This is the floor of a window cleaning robot's water tank, and it leads the water to two mist plates whichever way up the robot is; 50,000 a year are needed. In mm, with x across, y along from the body's middle and z from the glass, a polycarbonate cover with a 1.8 wall lands on it at z = 46, its outline R70.4 about y = 74 in front, tightening to R55.7 beyond x = ±42, and y = 110.9 behind, bending 26° forward through an arc of R27.6 that starts at x = ±34, while the shell's step carries it at z = 44 with locating holes 3.2 wide and 2.2 deep at y = 117 and 135, holes for 2.9 tapping screws at (±36.5, 117.2), and openings that widen from 13.2 at (±21.3, 119.5) to 21 near y = 132. An 8 x 40 wick stands in each opening, and a 7.5 x 8.5 wick tip joins it to a plate centred at y = 131.5, z = 32.5, which faces forward but leans 27° toward a line 40° outward of straight down, in a silicone ring of 10.2 bore with 0.8 of silicone behind the plate. A felt mat 1.5 thick, from y = 114.4 to 140.4, lies on the floor round both wicks and feeds them from the lowest water.

Polycarbonate welds to the cover's polycarbonate, so I mould the floor in it, 2 mm thick. A ridge 0.65 mm wide and 0.3 mm high melts in the ultrasonic weld, and a tongue 2 mm high centres the cover.

Two sumps, 12 mm outside, hang through the shell's openings. Their bores taper from 7.9 to 7.5 mm and grip the 8 mm wicks. From each sump an outlet runs forward. It is 11 mm outside, so the 10.2 mm ring has to stretch over it, and 7.4 mm inside, so it holds the wick tip. Its end is cut at the plate's 27° slant, 0.8 mm short for the silicone. A slide in the mould forms each outlet.

The screw bosses stand up into the tank with 1.6 mm of closed roof, so no screw reaches water. Their pilots are 2.5 mm, because a tighter one would crack polycarbonate. Two 3 mm pegs locate the tank.

The model, in CadQuery:

```python
"""Tank base. Floor with a tongue and a ridge for the weld, and two sumps with the nozzles' outlets"""

import math
import cadquery as cq

WALL = 2
DRAFT, RIB_DRAFT = 1, 0.6
BOSS = 6.5
HARD_PILOT = 2.5
HALF_WIDTH = 69.7
PLAN_RADII, PLAN_TURNS = (1660, 164, 56), (2.2, 15.2, 53.2)  # tangent arcs from the waist to the tip, and the angles at which they meet
SEAM_Z = 28
TANK_Y, TANK_KNEE, TANK_KNEE_R, TANK_SPLAY, TANK_GAP = 110.4, 34, 28, 26, 0.45
TANK_WALL = 1.8
DECK_Z = 44  # the shell's step that the tank stands on
TANK_SCREWS, TANK_BOSS_H = [(-36.5, 117.2), (36.5, 117.2)], 10
TANK_PEGS, TANK_PEG_D = [(0, 117), (0, 135)], 3
DIRECTOR_W, DIRECTOR_H = 0.65, 0.3  # the ridge that melts in an ultrasonic weld
NOZZLE_BEND = 27
NOZZLE_ROLL = 40
NOZZLE_Z = 32.5
SUMP, SUMP_D, SUMP_Z = (21.3, 119.5), 12, 26
OUTLET_D, OUTLET_BORE, OUTLET_LENGTH = 11, 7.4, 12
MIST_RING_D = 19
MIST_SEAT = 0.8
WICK_D = 8


def tan(degrees):
    return math.tan(math.radians(degrees))


def polar(radius, degrees, centre=(0, 0)):
    return centre[0] + radius * math.cos(math.radians(degrees)), centre[1] + radius * math.sin(math.radians(degrees))


TANK_FLOOR = DECK_Z + WALL


def oval(half_width, radii, turns, inset=0):
    """An outline of tangent arcs, symmetric both ways; its last arc is centred on the y axis."""
    centres, radii = [(half_width - radii[0], 0)], list(radii)
    for k, turn in enumerate(turns):
        if k + 1 == len(radii):
            radii.append(radii[k] + centres[k][0] / math.cos(math.radians(turn)))
        centres.append(polar(radii[k] - radii[k + 1], turn, centres[k]))
    spans = [(-turns[0], turns[0]), *zip(turns, turns[1:]), (turns[-1], 180 - turns[-1])]
    arcs = [[polar(r - inset, a, c) for a in (a0, (a0 + a1) / 2, a1)] for c, r, (a0, a1) in zip(centres, radii, spans)]
    arcs += [[(-x, y) for x, y in arc[::-1]] for arc in arcs[-2:0:-1]]
    arcs += [[(-x, -y) for x, y in arc] for arc in arcs]
    outline = cq.Workplane("XY").moveTo(*arcs[0][0])
    for _, middle, end in arcs:
        outline = outline.threePointArc(middle, end)
    return outline.close()


def belt(rounds, grow=0):
    """The outline that runs anticlockwise about rounds (x, y, r)."""
    rounds = [(x, y, r + grow) for x, y, r in rounds]
    pairs = list(zip(rounds, rounds[1:] + rounds[:1]))
    normals = [math.degrees(math.atan2(b[1] - a[1], b[0] - a[0]) - math.acos((a[2] - b[2]) / math.dist(a[:2], b[:2]))) for a, b in pairs]
    outline = cq.Workplane("XY").moveTo(*polar(rounds[0][2], normals[-1], rounds[0]))
    for k, (a, b) in enumerate(pairs):
        sweep_angle = (normals[k] - normals[k - 1]) % 360
        outline = outline.threePointArc(polar(a[2], normals[k - 1] + sweep_angle / 2, a), polar(a[2], normals[k], a))
        outline = outline.lineTo(*polar(b[2], normals[k], b))
    return outline.close()


def prism(outline, z0, z1, draft=RIB_DRAFT):
    """The outline drawn from z0 to z1, up or down, narrowing by the draft as it goes."""
    solid = outline.extrude(abs(z1 - z0), taper=draft)
    return (solid if z1 > z0 else solid.mirror("XY")).translate((0, 0, z0))


def post(at, d, z0, z1, draft=RIB_DRAFT):
    """A round of diameter d at z0 that narrows by the draft toward z1."""
    high = abs(z1 - z0)
    cone = cq.Solid.makeCone(d / 2, d / 2 - high * tan(draft), high, cq.Vector(*at, z0), cq.Vector(0, 0, math.copysign(1, z1 - z0)))
    return cq.Workplane(obj=cone)


def bore(at, d, z0, z1, lead_in):
    """A drafted hole from its mouth at z0 to z1."""
    mouth = post(at, d + 2 * lead_in, z0, z0 + math.copysign(lead_in + 0.1, z1 - z0), 45)
    return post(at, d, z0, z1).union(mouth)


def pilot(at, d, z0, z1):
    """The drafted hole in which a screw forms its thread."""
    return bore(at, d, z0, z1, 0.15 * d)


def plan(inset=0):
    return oval(HALF_WIDTH, PLAN_RADII, PLAN_TURNS, inset)


def tank_zone(grow=0):
    """The plan of all that lies beyond the tank's back line."""
    knee = (TANK_KNEE, TANK_Y + TANK_KNEE_R)
    far = polar(40, TANK_SPLAY, polar(TANK_KNEE_R - 10, TANK_SPLAY - 90, knee))
    return belt([(*knee, TANK_KNEE_R), (*far, 10), (0, 170, 10), (-far[0], far[1], 10), (-knee[0], knee[1], TANK_KNEE_R)], grow)


def sump_place(side):
    return side * SUMP[0], SUMP[1]


def at_nozzle(side, body):
    """The body moved to the end of an outlet, with z along it and y the way that its jet leans."""
    x, y = sump_place(side)
    place = cq.Location((x, y + OUTLET_LENGTH, NOZZLE_Z), (1, 0, 0), -90) * cq.Location((0, 0, 0), (0, 0, 1), -side * NOZZLE_ROLL)
    return cq.Workplane(obj=body.val().moved(place))


def tank_block(inset, z0, z1, slope=0):
    """The tank's plan, that far inside its faces, from z0 to z1."""
    block = prism(plan(inset + (z0 - SEAM_Z) * tan(DRAFT)), z0, z1, slope + DRAFT)
    return block.intersect(prism(tank_zone(-TANK_GAP - inset), z0, z1, slope + RIB_DRAFT))


def sump_room(side):
    return bore(sump_place(side), WICK_D - 0.1, TANK_FLOOR, SUMP_Z + TANK_WALL, 0.6)


def beyond_mist_plate(behind=0):
    room = cq.Workplane("XY", origin=(0, 0, -behind)).circle(MIST_RING_D).extrude(MIST_RING_D + behind)
    return room.rotate((0, 0, 0), (1, 0, 0), -NOZZLE_BEND)


ridge_top = TANK_FLOOR + DIRECTOR_H
tongue = tank_block(TANK_WALL + 0.2, TANK_FLOOR, TANK_FLOOR + 2).cut(tank_block(TANK_WALL + 1.5, TANK_FLOOR + 2, TANK_FLOOR))
ridge = tank_block((TANK_WALL - DIRECTOR_W) / 2, TANK_FLOOR, ridge_top, 35).cut(tank_block(TANK_WALL / 2 + 0.12, ridge_top, TANK_FLOOR, 35))
base = tank_block(0, DECK_Z, TANK_FLOOR).union(tongue).union(ridge)

outlet = post((0, 0), OUTLET_D, -OUTLET_LENGTH, OUTLET_D / 2).cut(beyond_mist_plate(MIST_SEAT))
outlet_bore = post((0, 0), OUTLET_BORE, OUTLET_D / 2, -OUTLET_LENGTH)
for side in (1, -1):
    base = base.union(post(sump_place(side), SUMP_D, DECK_Z, SUMP_Z, DRAFT)).union(at_nozzle(side, outlet))
    base = base.cut(sump_room(side)).cut(at_nozzle(side, outlet_bore))

for at in TANK_SCREWS:
    base = base.union(post(at, BOSS, TANK_FLOOR, DECK_Z + TANK_BOSS_H))
    base = base.cut(pilot(at, HARD_PILOT, DECK_Z, DECK_Z + TANK_BOSS_H - 1.6))
for at in TANK_PEGS:
    base = base.union(post(at, TANK_PEG_D, DECK_Z, DECK_Z - WALL, 3))

result = base
```
